A prosthetic hand tilts by ±15° on one screw, which also presses the joint's friction washers together with 2.5 kN. Along its axis, from the joint's middle: a tongue reaches to 8 mm on both sides, then come a 0.5 mm washer and a 4 mm fork cheek, so the fork ends at 12.5. Tongue and near cheek have Ø4.05 holes; the far cheek is threaded M4. A spring washer, 4.3 × 9, lies on the near cheek and is 1.13 mm high when pressed. The tongue is hollow, and a 2.5 mm cable crosses the screw with its centre 3.6 mm off the axis. A shell limits the near side to 16 mm. Sweat is present, and 25 are needed a year.

The tongue swings on this screw, so everything inside it must be a smooth shank. A stock M4 of this length has thread along most of it, which would wear the holes. The screw is therefore turned specially: a plain Ø4 shank with thread on the last 3.3 mm only, all for the far cheek. At 26 mm it ends 0.1 mm inside the cheek's face.

Between shank and thread lies a groove of Ø3, 1 mm wide, from 21.7 to 22.7 mm below the head, in which the thread runs out. Tongue and far cheek are 0.5 mm apart, and an M4 thread that ends on a full Ø4 shank needs about 0.9 mm: it would jam in the cheek before the washers are pressed, or reach into the tongue. The groove's floor is rounded by 0.2 mm at both ends, against cracks. The far washer lies over the groove, so the screw is driven head up: the washer then stays central, and the shank doesn't catch it. The 3.3 mm of thread beyond the groove, less the 0.5 mm chamfer, load the cheek's 7075 aluminium with less than 100 MPa in shear, which it bears.

Ø4 also leaves 0.35 mm beside the cable. The thread's 8.8 mm² carry 2.5 kN at 285 MPa, and the groove's 7.1 mm² at 354 MPa, so the steel is tempered 42CrMo4, nickel-plated against sweat.

The head is Ø7.6 and only 2.2 mm high. On top of the pressed spring washer it ends at 15.8 mm, just inside the shell. Its edge is rounded, and a 2.5 mm hexagon, 1.5 mm deep, takes the key.

The part in CadQuery (millimetres):

```python
"""Wrist pivot screw. The head's underside is at z = 0, 13.63 mm from the joint's middle; the shank points to -Z."""

import math
import cadquery as cq

PIVOT_BOLT_L = 26
PIVOT_HEAD = 2.2
PIVOT_KEY = (2.5, 1.5)
GROOVE_D, GROOVE_TOP, GROOVE_END = 3, -21.7, -22.7  # the thread runs out here, past the tongue and 0.6 mm into the far cheek

screw = (
    cq.Workplane("XZ")
    .moveTo(0, -PIVOT_BOLT_L)
    .lineTo(2 - 0.5, -PIVOT_BOLT_L)
    .lineTo(2, -PIVOT_BOLT_L + 0.5)
    .lineTo(2, GROOVE_END)
    .lineTo(GROOVE_D / 2 + 0.2, GROOVE_END)
    .tangentArcPoint((GROOVE_D / 2, GROOVE_END + 0.2), relative=False)
    .lineTo(GROOVE_D / 2, GROOVE_TOP - 0.2)
    .tangentArcPoint((GROOVE_D / 2 + 0.2, GROOVE_TOP), relative=False)
    .lineTo(2, GROOVE_TOP)
    .lineTo(2, 0)
    .lineTo(3.8, 0)
    .lineTo(3.8, PIVOT_HEAD - 1.7)
    .tangentArcPoint((3.8 - 1.7, PIVOT_HEAD), relative=False)
    .lineTo(0, PIVOT_HEAD)
    .close()
    .revolve(360, (0, 0, 0), (0, 1, 0))
)

key = (
    cq.Workplane("XY", origin=(0, 0, PIVOT_HEAD))
    .polygon(6, 2 * (PIVOT_KEY[0] + 0.05) / math.sqrt(3))
    .extrude(-PIVOT_KEY[1])
)

result = screw.cut(key)
```
